Design the rim of a driven wheel, 200 mm over its tyre. Each wheel carries 3.1 kN at rest and up to 160 N m. Quantity: 400 a year.

Take the wheel's mid-plane as z = 0, with z outward. A reducer sits inside the wheel. Its fixed housing is 106 mm in diameter and ends at z 10. Its turning flange, 94 mm across, has its face at z 20, with a 50 mm spigot 6 mm long. Six M8 threads, 14 mm deep, lie on a 72 mm circle. The screws are M8 × 20 and need 10 mm of thread.

A polyurethane tyre, 7 mm thick, is moulded on from z −32.5 to 30 and must not creep round or sideways. The wheel runs on dusty concrete, and its tread must run true to the spigot.

With the reducer inside, the rim has to be a deep dish: a web outside the flange and a cylinder reaching back over the housing. Turning that from solid would make most of the bar into chips. At 400 a year a sand casting in iron pays, turned where it mates.

The cylinder is 186 mm outside and 162 mm inside at the web, opening at 2° of draft. Its wall is 12 mm there and about 10 at the mouth.

The web is 15 mm thick, more than the wall, so it can feed the corner while the iron freezes. It clears the housing by 5 mm. A turned seat, 100 mm across, is sunk 5 mm into it. The screws then clamp 10 mm and keep their 10 mm of thread.

The 50 mm bore centres the wheel. Three grooves, 4 mm wide and 1 mm deep, key the tyre sideways; its bond to the iron carries the torque.

The model, in build123d:

```python
"""Wheel rim."""

import math
from build123d import *

CLEAR = {3: 3.4, 4: 4.5, 5: 5.5, 6: 6.6, 8: 9, 10: 11, 12: 13.5}  # ISO 273 clearance holes
WHEEL_W = 65
RIM_D, RIM_IN, RIM_WEB, RIM_SEAT, RIM_PILOT, RIM_BOLTS = 186, 162, 10, 20, 50, 72
RIM_GROOVE, RIM_GROOVE_ZS = (4, 1), (-18, 0, 18)  # width and depth; they key the tyre
CUT = Mode.SUBTRACT


def sin(degrees):
    return math.sin(math.radians(degrees))


def cos(degrees):
    return math.cos(math.radians(degrees))


def tan(degrees):
    return math.tan(math.radians(degrees))


def ring(d, count, start=0):
    """Points on a bolt circle."""
    return [(d / 2 * cos(start + 360 * k / count), d / 2 * sin(start + 360 * k / count)) for k in range(count)]


def outline(points):
    """A closed outline through (x, y) or (x, y, corner radius)."""
    with BuildSketch(mode=Mode.PRIVATE) as sketch:
        with BuildLine():
            Polyline(*[p[:2] for p in points], close=True)
        make_face()
        for x, y, r in (p for p in points if len(p) == 3):
            fillet(sketch.vertices().sort_by_distance((x, y, 0))[0], r)
    return sketch.sketch


def discs(d, points=((0, 0),)):
    with BuildSketch(mode=Mode.PRIVATE) as sketch:
        with Locations(*points):
            Circle(d / 2)
    return sketch.sketch


def along(axis, sketch, start, end, mode=Mode.ADD):
    """Extrudes a sketch between two places on an axis. It is drawn in (y, z) for X, (x, z) for Y, (x, y) for Z, or on a plane."""
    plane = axis if isinstance(axis, Plane) else {"X": Plane.YZ, "Y": Plane.XZ, "Z": Plane.XY}[axis]
    if isinstance(axis, str) and axis == "Y":
        start, end = -start, -end
    extrude(plane.offset(start) * sketch, amount=end - start, dir=plane.z_dir, mode=mode)


def turned(profile, mode=Mode.ADD):
    """Revolves a profile of (radius, z) about z."""
    revolve(Plane.XZ * outline(profile), Axis.Z, mode=mode)


RIM_HUB_D, RIM_HUB_LEAD, RIM_DRAFT = 100, 3, 2
RIM_FLOOR = RIM_SEAT - 5  # the cast face, in which the seat is sunk; the web is thick enough to feed the rim's corner as it freezes
RIM_MOUTH = RIM_IN / 2 + (RIM_FLOOR + WHEEL_W / 2) * tan(RIM_DRAFT)
RIM_KEYS = [(RIM_D / 2 - deep, z + side * RIM_GROOVE[0] / 2) for z in RIM_GROOVE_ZS for deep, side in ((0, -1), (RIM_GROOVE[1], -1), (RIM_GROOVE[1], 1), (0, 1))]

half, web, pilot = WHEEL_W / 2, RIM_SEAT + RIM_WEB, RIM_PILOT / 2
with BuildPart() as part:
    turned([(pilot, web), (pilot, RIM_SEAT + 0.5), (pilot + 0.5, RIM_SEAT), (RIM_HUB_D / 2, RIM_SEAT), (RIM_HUB_D / 2 + RIM_HUB_LEAD, RIM_FLOOR), (RIM_IN / 2, RIM_FLOOR, 6),
            (RIM_MOUTH, -half), (RIM_D / 2, -half), *RIM_KEYS, (RIM_D / 2, web)])
    along("Z", discs(CLEAR[8], ring(RIM_BOLTS, 6)), RIM_SEAT, web, CUT)

result = part.part
```
